Please design the piece that holds the hip motor on a seated robot's leg, 2 a year, the same for left and right. Take the hip axis as the origin, x toward the motor, and the hip housing's flat face as zero height.

The housing reaches 62 from the axis and offers M4 threads, 10 deep, at (55, 0) and (53.6, ±16.4). The motor's axis is at x = 102, with 3 mm of travel along x to tighten its belt. The motor is 60 across, weighs 1.4 kg and hangs behind the piece, with a 24 mm pilot and four M4 on a 50 circle, two of them on the x axis. Its pulley starts 9 above the housing's face.

In the same layer the thigh's cheek swings past: a disc of radius 44 with a foot 66 wide that never points toward the motor. Belt pull is about 60 N at peak torque. The motor's lead needs an M4 clip point on whichever side faces up the leg.

The load is small and the part is flat, so it is laser-cut from 8 mm 6061, with slots and holes finished on the mill. Eight millimetres fits under the pulley with 1 to spare.

The plate runs from x = 46 to 136 and is 68 wide. Its inner edge bulges back to a 47 radius, which clears the swinging disc by 3 mm, and the straight part stays 13 mm from the cheek's foot. It overlaps the housing by about 15 mm, where the three M4 screws sit.

The pilot's opening and all four motor screw holes are slots 3 mm longer than wide, along x, so the motor slides to tension the belt and is then clamped. Two M4 threads at (116, ±28) take the lead's clip. Only one is used on each leg, and that makes left and right plates identical.

The part in CadQuery (millimetres):

```python
"""Hip motor plate."""

import math
import cadquery as cq

CLEAR = {2: 2.4, 2.5: 2.9, 3: 3.4, 4: 4.5, 5: 5.5, 6: 6.6, 8: 9, 10: 11}
MOTOR_PILOT, MOTOR_BELT_PCD, MOTOR_M, MOTOR_SCREWS = 24, 50, 4, 4


def polar(r, angle):
    return r * math.cos(math.radians(angle)), r * math.sin(math.radians(angle))


def circle_of(d, count, start=45):
    return [polar(d / 2, start + 360 * k / count) for k in range(count)]


BELT_SLIDE = 3
BELT_SPAN = 102
PLATE_T = 8
HIP_PLATE_SCREWS = [polar(55, 0), polar(56, 17), polar(56, -17)]
HIP_CLIP = (BELT_SPAN + 14, 28)

belt_screws = [(BELT_SPAN + x, y) for x, y in circle_of(MOTOR_BELT_PCD, MOTOR_SCREWS, 90)]

plate = (
    cq.Workplane("XY", origin=(40, 0, 0))
    .box(BELT_SPAN - 6, 68, PLATE_T, centered=(False, True, False))
    .edges("|Z and >X")
    .fillet(12)
    .cut(cq.Workplane("XY").circle(47).extrude(PLATE_T))
    .cut(cq.Workplane("XY").rect(92, 80).extrude(PLATE_T))
)

plate = (
    plate.copyWorkplane(cq.Workplane("XY", origin=(0, 0, PLATE_T)))
    .pushPoints(HIP_PLATE_SCREWS)
    .hole(CLEAR[4])
    .pushPoints([(HIP_CLIP[0], way * HIP_CLIP[1]) for way in (1, -1)])  # one for each leg
    .hole(4)
)

# Slots along x for a motor's pilot and screws: sliding it tightens the belt.
plate = (
    plate.copyWorkplane(cq.Workplane("XY", origin=(0, 0, PLATE_T)))
    .pushPoints([(BELT_SPAN, 0)])
    .slot2D(BELT_SLIDE + MOTOR_PILOT + 0.2, MOTOR_PILOT + 0.2)
    .cutBlind(-PLATE_T)
    .pushPoints(belt_screws)
    .slot2D(BELT_SLIDE + CLEAR[MOTOR_M], CLEAR[MOTOR_M])
    .cutBlind(-PLATE_T)
)

result = plate
```
